Switching arcs leave corrosive fluorides in a breaker's SF6 gas, moisture seeps in from the epoxy case and through the seals, and a ring-shaped pack of molecular sieve takes up both. This holder keeps the pack on the chamber's flat bottom cover and lets the gas reach it. The pack weighs 15 g and measures 29.8 mm outside, 6 mm inside and 22 mm high. The cover has one M5 thread for it, 18 mm to the right of the chamber's axis and 33 mm in front of it. The chamber is round, with a radius of 57 mm. A crank swings in the plane of the axis and, with its pin heads, reaches 13.5 mm forward. The pack must not rattle or shed grains into the moving parts when the breaker strikes open or closed. Three chambers in each of 600 breakers make 1800 a year.

An upturned cup over the pack needs only the one screw: the cover forms its bottom. It is 25 mm tall, and inside it measures Ø30 × 23 mm, so the pack has 0.1 mm at its side and 1 mm above. A 1.5 mm disc of PTFE felt, 30 mm outside and with a 5 mm hole for the screw, goes between the pack and the roof. In a cup 22 mm high inside, without the felt, a pack slightly short rattles, and one slightly tall keeps the cup off the cover. Loose grains can also leave through the open 5.5 mm holes. Squeezed to 1 mm, the felt holds the pack down and keeps the grains in, while gas passes. The screw, M5 × 30, reaches 5 mm into the cover's thread. It is tightened to only 0.5 N m, with threadlocker, so that the 2 mm roof does not bend.

With 2 mm walls the cup is 34 mm wide. Its edge then lies 2.4 mm inside the chamber's wall and 2.5 mm in front of the crank's pin heads. A much thicker wall would touch one or the other.

Gas enters through six 5.5 mm holes on a 20 mm circle, right above the ring of sieve. Together they open 6 × 23.8 = 143 mm². They start 3 mm outside the M5 screw's head, so it covers none of them. The middle hole for the screw has the same size, and one drill makes all seven.

I turn it from aluminium bar, which withstands the fluorides and cuts fast. For 1800 simple cups a year, a drawing tool is not needed.

CAD program (build123d, mm):

```python
"""Absorber holder. The origin is on the M5 screw's axis, at the cover's face; z points up into the chamber."""

from math import cos, radians, sin
from build123d import *

O = Vector(0, 0)


def polar(radius, angle, about=O):
    return about + Vector(radius * cos(radians(angle)), radius * sin(radians(angle)))


def circle_of(count, diameter, start=0, about=O):
    return [polar(diameter / 2, start + 360 * k / count, about) for k in range(count)]


CLEAR = {3: 3.4, 4: 4.5, 5: 5.5, 6: 6.6, 8: 9, 10: 11, 12: 13}
ABSORBER = (34, 25, 2)  # outside, height, wall; inside, 22 for the pack and 1 for the squeezed felt over it
ABSORBER_HOLES = [O] + circle_of(6, 20)
UP = (Align.CENTER, Align.CENTER, Align.MIN)
DOWN = (Align.CENTER, Align.CENTER, Align.MAX)


def drill(plane, places, diameter, depth=None, point=False):
    """Holes into a plane against its normal: through both ways, or to a depth, flat or with the drill's point."""
    with Locations(*[plane.location * Pos(Vector(*p)) for p in places]):
        if depth is None:
            Cylinder(diameter / 2, 2000, mode=Mode.SUBTRACT)
        else:
            Cylinder(diameter / 2, depth, align=DOWN, mode=Mode.SUBTRACT)
            if point:
                with Locations((0, 0, -depth)):
                    Cone(0, diameter / 2, 0.3 * diameter, align=DOWN, mode=Mode.SUBTRACT)


def underside(z):
    return Plane((0, 0, z), x_dir=(1, 0, 0), z_dir=(0, 0, -1))


outside, height, wall = ABSORBER
with BuildPart() as piece:
    Cylinder(outside / 2, height, align=UP)
    drill(underside(0), [O], outside - 2 * wall, height - wall)
    drill(Plane.XY, ABSORBER_HOLES, CLEAR[5])

result = piece.part
```
